Design the seal between the lid and the rim of a steam autoclave's chamber, 300 a year, for saturated steam at up to 2.4 bar and 138 °C. With the rim's flat top as datum, the seal sits in a groove 10 mm deep between radii 243 and 254 mm, the chamber's bore has a radius of 227 mm and must stay clear for loading, and the lid's flat face comes to rest 4 mm above the rim, give or take 0.3 mm of play in its lock. The lid is pushed shut by hand with at most 100 N, of which its gas struts already take a good part, so the seal may resist with no more than about 80 N all round; it has to stay in place when the lid opens, and come out for cleaning.

Only 80 N is available for the seal, so the steam has to do the sealing. A solid ring 11 mm wide, pressed to just 0.3 MPa, would need about 5 kN. I use a thin lip that points inward and up. The lid has to bring its edge down by 2.4 mm, from 6.4 to 4 mm above the rim. Bending the lip that far takes an estimated 12 N all round, still to be tested. Steam then gets under the 10.3 mm lip and presses it on the lid with 0.24 × 10.3 = 2.5 N per millimetre.

The lip ends at radius 231 mm, 4 mm outside the bore. The body over the groove is 3.6 mm high, so the lid can settle by 0.3 mm without landing there. From there a straight upper face to the lip's edge would leave the root too high: at radius 241.3 mm, where it stands on the rim, it would reach 4.2 mm, which is 0.2 mm too high for the lid at rest and 0.5 mm for the lid at its lowest. By the same estimate, bending that thicker lip by its edge alone would take 53 N, and with the lid landing on the root as well I'd expect more than the 80 N. So the upper face dips to 2.8 mm above the rim at that radius. The root is then 1.5 mm thick and stays 0.9 mm clear of the lid at its lowest.

The foot is 13.4 mm wide for an 11 mm groove and holds by its own squeeze. At 6.8 mm deep it fills 83 % of the groove, since squeezed rubber needs somewhere to go. Silicone stands the steam, and the section has no undercut, so a two-part compression mould makes it.

The part in FreeCAD (millimetres):

```python
"""Gasket."""

import FreeCAD as App
import Part
from FreeCAD import Vector

GROOVE_IN = 243
GROOVE_OUT = 254


def turned(*outline):
    """A solid about z from its outline of (r, z)."""
    points = [Vector(r, 0, z) for r, z in outline]
    face = Part.Face(Part.makePolygon(points + points[:1]))
    return face.revolve(Vector(0, 0, 0), Vector(0, 0, 1), 360)


FOOT_IN, FOOT_OUT, FOOT_DEEP, LIP_R = GROOVE_IN - 1.2, GROOVE_OUT + 1.2, 6.8, 231
# The face dips at the lip's root, to stay clear of the lid
GASKET_FACE = ((FOOT_OUT + 0.5, 2.5), (GROOVE_OUT - 1, 3.5), (GROOVE_IN + 1, 3.6), (FOOT_IN - 0.5, 2.8), (LIP_R, 6.4), (LIP_R, 4.6))
GASKET_BACK = ((FOOT_IN - 0.5, 1.3), (FOOT_IN - 0.5, 0), (FOOT_IN, 0), (FOOT_IN, -FOOT_DEEP), (FOOT_OUT, -FOOT_DEEP), (FOOT_OUT, 0), (FOOT_OUT + 0.5, 0))

result = turned(*GASKET_FACE, *GASKET_BACK)
Part.show(result)
```
